A corrugated suction hose ends at an aluminium block on a robot's vacuum head. This part connects the two.

- Block: 110 mm square, with a 56 mm bore. Passages to the valves open into the bore 29 mm behind its mouth and must stay free.
- Hose: 54 mm inside, pushed on and held by a clip; it needs at least 40 mm to grip.
- Flow: a clear way of at least 42 mm.
- The joint with the block is never opened. It must be tight at 0.4 bar of vacuum without a separate seal.
- The swinging hose pulls with up to 300 N.
- Mass counts, as the head uses up payload.

One for each robot, 1,500 a year.

Since the joint stays closed for good, a press fit can hold and seal it at once, with no thread, screws or O-ring. The spigot is 20 mm long, which stops 9 mm short of the valve passages, and measures 56.09 mm in a 56 mm bore.

The interference of 0.09 mm gives about 16 MPa between the two. Over some 3,300 mm² and at a friction of 0.12 that holds 6 kN, twenty times the hose's pull. Block and tail are both aluminium, so warmth doesn't loosen the fit.

A collar 76 mm across and 30 mm long seats on the block and gives the press a face to push on. Beyond it the hose slides over a plain end, 54 mm across and 45 mm long. A straight 46 mm bore runs through, and the wall under the clip is 4 mm.

All this is round, so the part is turned from 6061-T6 tube, which saves drilling out the middle. Anodising protects it where the hose rubs.

CAD program (CadQuery, mm):

```python
"""Hose tail."""

import cadquery as cq

TAIL_FIT = 0.09
TAIL_STEPS, TAIL_BORE = [(56 + TAIL_FIT, -20, 0), (76, 0, 30), (54, 30, 75)], (46, -20, 75)

edge = 0.5


def cylinder(d, start, end):
    return cq.Workplane("XY", origin=(0, 0, start)).circle(d / 2).extrude(end - start)


spigot, collar, tail = [cylinder(*step) for step in TAIL_STEPS]

# a chamfer on each edge that stands out
spigot = spigot.faces("<Z").edges().chamfer(edge)
collar = collar.faces("<Z or >Z").edges().chamfer(edge)
tail = tail.faces(">Z").edges().chamfer(edge)

result = (
    collar.union(spigot)
    .union(tail)
    .cut(cylinder(*TAIL_BORE))
    .faces("<Z or >Z")
    .edges(cq.selectors.RadiusNthSelector(0))
    .chamfer(edge)
)
```
